Close the rear of the tilting housing in a robot's wrist. Behind the opening are a motor's plugs, which a fitter needs to reach now and then.

The housing's rear face is flat, 156 mm wide and 140 mm high, with corner radii of about 46 mm and a round opening of 124 mm in the middle. From that centre, M5 threads sit at (±52, ±48) mm. A rubber gasket lies between, 1.2 mm thick when squeezed.

Space is tight. The housing swings about a level axis 96 mm ahead of its rear face, and nothing may pass beyond 130 mm from that axis. The wrist must meet IP54 amid weld spatter, and every gram there loads the arm. 60 a year.

The swing decides the shape: the cap has to be thin and stay inside the housing's outline. A flat plate of 4 mm does that. With the gasket its outer face lies 101.2 mm behind the axis, and its upper and lower edges stand 69 mm off centre, so they swing at hypot(101.2, 69) = 122.5 mm, inside the 130.

The plate is 150 x 138 mm with 45 mm corner radii, a little smaller than the face it sits on, so no edge stands out. It overlaps the opening by about 7 mm or more all round, which gives the gasket its land. Four 5.5 mm holes take the M5 screws outside the opening.

Aluminium 5052 weighs a third of steel and does not rust where spatter chips the paint. The cap is laser-cut and painted, with no bends or machining.

The part in OpenSCAD (millimetres):

```openscad
// Tilt cap.

$fn = 192;

CLEARANCE = 5.5;  // M5
TILT_CAP_T = 4;
TILT_CAP_SCREWS = [52, 48];
length = 150;
width = 138;
r = 45;
eps = 0.01;

module corners(x, y) {
    for (i = [-1, 1], j = [-1, 1])
        translate([i * x, j * y])
            children();
}

module plate() {
    linear_extrude(TILT_CAP_T)
        hull()
            corners(length / 2 - r, width / 2 - r)
                circle(r);
}

difference() {
    plate();
    corners(TILT_CAP_SCREWS[0], TILT_CAP_SCREWS[1])
        translate([0, 0, -eps])
            cylinder(d = CLEARANCE, h = TILT_CAP_T + 2 * eps);
}
```
